Inside the stern of a robot's cast hull, a balance bar swings on a hub with an upright stud. We need the piece that holds the stud's bearings and stands on the hull. One per robot, 60 a year.

Datum: where the bar crosses its swing axis. The axis leans forward by 34.4° from upright.
- Bearings: two of 15 x 32 x 13, at 18 to 31 and 40 to 53 mm up the axis, with a ring between their outer races. They must be held both ways.
- The hub's head turns below, up to 13 mm, and its 20 mm neck comes up through.
- Hull shelf: a milled face 27 mm above the datum, from 15.5 to 27.5 mm behind it, and 64 mm wide. Its threads and pins can only be in a row 21 mm behind the datum.
- The lid leaves 45 mm above the shelf, but only 8 mm at the shelf's rear middle: there the lid's edge and gasket reach over it in a round of 13 mm radius, centred 35 mm behind the datum.

The hub pushes or pulls with 2,930 N, square to the swing axis, rearward and up or the reverse.

The shelf is only 12 mm deep, so the bracket can't resist much tipping. What saves it is the direction of the load: its line passes about 10 mm from the row of screws, and 2,930 N makes only 30 N m there. I therefore keep the foot short and put everything in that row: four M5 screws against lifting and two 5 mm dowels against sliding. The level part of the load, 2,417 N, shears the dowels with 62 MPa.

The body is a leaning block, 58 mm wide and 44 mm long, milled from 6061-T6. It starts 15 mm up the axis, 2 mm above the hub's head. A foot 7.5 mm thick runs back from it, with a 6.5 mm radius where they meet.

One bore takes both bearings, so they line up. A lip with a 27 mm opening stops the lower one, and a circlip above the upper one holds the set. Aluminium leaves 13 mm beside the bore and 6 mm fore and aft.

CAD program (build123d, mm):

```python
"""Bar bracket. Stands on the hull's shelf.

Drawn where it sits in the robot: x runs across, y rearward and z up. The brief's datum is at (0, 318, 216).
"""

import math
from build123d import *

CLEAR = {3: 3.4, 4: 4.5, 5: 5.5, 6: 6.6}
EDGE = 0.5  # lead-in chamfers
PRESS = 0.02  # off a seat that a ring is pressed into, up to a shoulder
ROLLER_BEARING = (15, 32, 13)  # 3002-2RS
CIRCLIP = {32: (1.2, 33.7), 35: (1.5, 37), 47: (1.75, 49.5)}  # DIN 472: bore -> thickness, groove
SHELF_Z = 243
WHEEL_SEAT, WHEEL_SHOULDER = 19, 2.5
FRAME_HUB_T = 20
PIN_AT = (80, 53)
HEAD_AT = (318, 216)
ROD_SLOPE = math.degrees(math.atan2(HEAD_AT[1] - PIN_AT[1], HEAD_AT[0] - PIN_AT[0]))
HUB_SEAT = 18
WHEEL_SPACER = WHEEL_SEAT - FRAME_HUB_T / 2
HUB_TOP = HUB_SEAT + 2 * ROLLER_BEARING[2] + WHEEL_SPACER  # two bearings, and the ring between them
BRACKET_W, BRACKET_L, BRACKET_N, BRACKET_FOOT = 58, 44, (15, 57), (345, 7.5)
BRACKET_SCREWS, BRACKET_DOWELS = ([(side * x, 339) for x in row for side in (1, -1)] for row in ((14.5, 24), (5,)))
DOWEL = (5, 16)
FOOT = (Align.CENTER, Align.CENTER, Align.MIN)


def tan(degrees):
    return math.tan(math.radians(degrees))


def polar(radius, degrees, about=(0, 0)):
    return about[0] + radius * math.cos(math.radians(degrees)), about[1] + radius * math.sin(math.radians(degrees))


def along_rod(u, n):
    """The point n up the swing axis from the datum and u square to it, rearward and up, in y and z of the robot."""
    return polar(n, ROD_SLOPE + 90, polar(u, ROD_SLOPE, HEAD_AT))


def turned(profile):
    """The half section of a turned piece, from (radius, z) corners."""
    with BuildSketch(Plane.XZ) as half:
        with BuildLine():
            Polyline(*profile, close=True)
        make_face()
    return half.sketch


BAR = Plane((0, *HEAD_AT), (1, 0, 0), (0, *polar(1, ROD_SLOPE + 90)))  # x along the bar, y rearward and up, as the load runs, z the axis of its swing


def bracket_profile():
    (low, high), (heel, thick), half = BRACKET_N, BRACKET_FOOT, BRACKET_L / 2
    corner, top = along_rod(half, low), along_rod(half, high)
    knee = (top[0] + (top[1] - SHELF_Z - thick) * tan(ROD_SLOPE), SHELF_Z + thick)
    return [along_rod(-half, low), (corner[0] + (SHELF_Z - corner[1]) / tan(ROD_SLOPE), SHELF_Z), (heel, SHELF_Z), (heel, SHELF_Z + thick), knee, top, along_rod(-half, high)]


r, high, (clip, groove) = (ROLLER_BEARING[1] - PRESS) / 2, BRACKET_N[1], CIRCLIP[ROLLER_BEARING[1]]
with BuildPart() as bracket:
    with BuildSketch(Plane.YZ) as side:
        Polygon(*bracket_profile(), align=None)
        fillet([side.vertices().sort_by_distance(bracket_profile()[k])[0] for k in (1, 4)], 6.5)
    extrude(amount=BRACKET_W / 2, both=True)
    revolve(BAR * turned([(0, 0), (r - WHEEL_SHOULDER, 0), (r - WHEEL_SHOULDER, HUB_SEAT), (r, HUB_SEAT), (r, HUB_TOP), (groove / 2, HUB_TOP),
                          (groove / 2, HUB_TOP + clip + 0.1), (r, HUB_TOP + clip + 0.1), (r, high - EDGE), (r + EDGE, high), (0, high)]),
            Axis(BAR.origin, BAR.z_dir), mode=Mode.SUBTRACT)
    for spots, d in ((BRACKET_SCREWS, CLEAR[5]), (BRACKET_DOWELS, DOWEL[0] + 0.05)):
        with Locations(*[(x, y, SHELF_Z) for x, y in spots]):
            Cylinder(d / 2, BRACKET_FOOT[1], align=FOOT, mode=Mode.SUBTRACT)

result = bracket.part
```
